The gripping surface of a flexible plastic finger will wear, and our customers want to change it by hand, without glue or tools. Design that surface as a separate part; 2,000 a year plus spares.

Datum: centre of the finger's root underside, y toward the tip. The finger is 83 mm long. Its gripping face lies 15.25 mm from the middle at y = 0 and slopes in by 9°; the back is the mirror image. It is 18 mm wide up to y = 12, then narrows by 2.5° a side to 11.8 mm. Behind the face is a 1.5 mm beam, then open cells between ribs at y = 12, 22 and so on to 72, up to 2.2 mm thick. Metal plates cover the sides up to y = 12.2.

The finger bends and presses with 5 to 26 N on dry packaging, and must not drop it. Four tips meet when closed, so extra width there raises the smallest part we can hold, which must stay below 20 mm.

Silicone grips dry packaging well, and it stretches enough to go on by hand. The pad is a sock for one side of the finger: a 1.8 mm sole on the gripping face from y = 15 up, and a closed cap over the last 10.5 mm of the tip. It is moulded 0.15 mm a side too narrow, so it stays tight.

The cap alone would let the sole lift when the finger bends. Six pairs of tabs therefore hook behind the beam, one pair in each cell below the cap. They are 4 mm long and reach 2.2 mm in, clear of the ribs. A 1 mm slit parts each pair, so they can be stretched round the beam.

Compression moulding on a blade-shaped core forms the tabs and cap in one piece. The sides are 1.45 mm thick and, once stretched on, stand out only about that far from the finger, which lets the four tips close to about 14.7 mm. The face has diamond recesses 0.5 mm deep, leaving 1.3 mm of rubber under them.

The model, in CadQuery:

```python
"""Pad."""

import cadquery as cq
from math import cos, radians, sin, sqrt, tan

FINGER_L, FINGER_DEPTH, FINGER_W = 83, 30.5, 18
WEDGE_ANGLE = 9
NARROW_ANGLE = 2.5
BEAM_T = 1.5
ROOT_H = 12
RIB_PITCH = 10
RIB_COUNT = 5
PAD_FROM, PAD_T, PAD_SIDE, PAD_LIP = 15, 1.8, 1.3, 0.8
CAP_FROM, CAP_T, CAP_R, CAP_EDGE_R = 72.5, 1.5, 2.2, 0.8
SEAM_W, SEAM_H = 0.4, 0.1  # the mould's seam down the back of the cap
PAD_GRIP = 0.15  # a side: the pad is stretched over the finger
TAB_L, TAB_T = 4, 2.2
TAB_SLIT = 1  # the tabs of a pair stand apart by a blade of the mould
TREAD_PITCH, TREAD_W, TREAD_DEPTH, TREAD_DRAFT = 5.2, 2.8, 0.5, 25


def half_depth(y):
    """From the finger's middle to the outside of a beam."""
    return FINGER_DEPTH / 2 - y * tan(radians(WEDGE_ANGLE))


def half_width(y):
    """From the finger's middle to its side, above the root."""
    return FINGER_W / 2 - (y - ROOT_H) * tan(radians(NARROW_ANGLE))


def wedge(y0, y1, more=0.0):
    """Corners of the finger's outline between two heights, grown by more on each side."""
    a, b = half_depth(y0) + more, half_depth(y1) + more
    return (-a, y0), (a, y0), (b, y1), (-b, y1)


def strip(y0, y1, behind):
    """Corners of a strip from the pad's face to a little behind the gripping beam."""
    return (-half_depth(y0) - PAD_T, y0), (BEAM_T + behind - half_depth(y0), y0), (BEAM_T + behind - half_depth(y1), y1), (-half_depth(y1) - PAD_T, y1)


def prism(corners, reach):
    """An outline extruded by reach to each side of the finger's middle."""
    return cq.Workplane("XY").polyline(corners).close().extrude(reach, both=True)


def narrowing(more=0.0):
    """The finger's width along its length, grown by more on each side."""
    root, tip = half_width(-ROOT_H) + more, half_width(2 * FINGER_L) + more
    return (
        cq.Workplane("YZ")
        .polyline([(-ROOT_H, -root), (2 * FINGER_L, -tip), (2 * FINGER_L, tip), (-ROOT_H, root)])
        .close()
        .extrude(FINGER_DEPTH, both=True)
    )


def grip_face(proud, y):
    """The plane of the gripping beam's face, or one that stands proud of it, with its origin at height y."""
    a = radians(WEDGE_ANGLE)
    return cq.Plane(origin=(-half_depth(y) - proud, y, 0), xDir=(0, 0, 1), normal=(-cos(a), sin(a), 0))


def pad_profile():
    """A sole on the gripping beam, a tab in each cell and a cap over the tip."""
    top = FINGER_L + CAP_T
    corners = [(-half_depth(CAP_FROM) - PAD_T, CAP_FROM), *wedge(CAP_FROM, top, CAP_T)[1:3], (-half_depth(top) - PAD_T, top)]
    profile = (
        prism(corners, FINGER_W)
        .edges(">(1,1,0)").fillet(CAP_R)
        .union(prism(strip(PAD_FROM, CAP_FROM, PAD_LIP), FINGER_W))
    )
    for k in range(RIB_COUNT + 1):
        y0 = PAD_FROM + k * RIB_PITCH
        profile = profile.union(prism(strip(y0, y0 + TAB_L, TAB_T), FINGER_W))
    return profile.edges("<X").chamfer(CAP_T)


def pad_room():
    """What the finger takes up in the pad, with the slit between each pair of tabs."""
    room = prism(wedge(0, FINGER_L), FINGER_W)
    for k in range(RIB_COUNT + 1):
        y0, y1 = PAD_FROM + k * RIB_PITCH, PAD_FROM + k * RIB_PITCH + TAB_L
        tab = [strip(y0, y1, 0)[1], *strip(y0, y1, TAB_T)[1:3], strip(y0, y1, 0)[2]]
        room = room.cut(prism(tab, FINGER_W))
    return room.intersect(narrowing(-PAD_GRIP)).union(prism(wedge(0, CAP_FROM), TAB_SLIT / 2))


def tread():
    """The diamond recesses of the pad's face."""
    rows = int((FINGER_L - PAD_FROM) / TREAD_PITCH)
    recesses = cq.Workplane(grip_face(PAD_T, (PAD_FROM + CAP_T + FINGER_L) / 2))
    for across, along in ((3, rows), (4, rows - 1)):
        recesses = (
            recesses.rarray(TREAD_PITCH, TREAD_PITCH, across, along)
            .polygon(4, TREAD_W * sqrt(2))
            .extrude(-TREAD_DEPTH, taper=TREAD_DRAFT)
        )
    return recesses


def cap_seam():
    """A fine ridge up the back of the cap and round its corner."""
    top = FINGER_L + CAP_T + SEAM_H
    corners = [(0, CAP_FROM), *wedge(CAP_FROM, top, CAP_T + SEAM_H)[1:3], (0, top)]
    return prism(corners, SEAM_W / 2).edges(">(1,1,0)").fillet(CAP_R + SEAM_H)


def make_pad():
    return (
        pad_profile()
        .intersect(narrowing(PAD_SIDE))
        .edges()
        .filter(lambda e: e.Center().x > 0 and abs(e.Center().z) > 1 and CAP_FROM + 1 < e.Center().y < FINGER_L - 1)
        .fillet(CAP_EDGE_R)
        .union(cap_seam())
        .cut(pad_room())
        .cut(tread())
    )


result = make_pad()
```
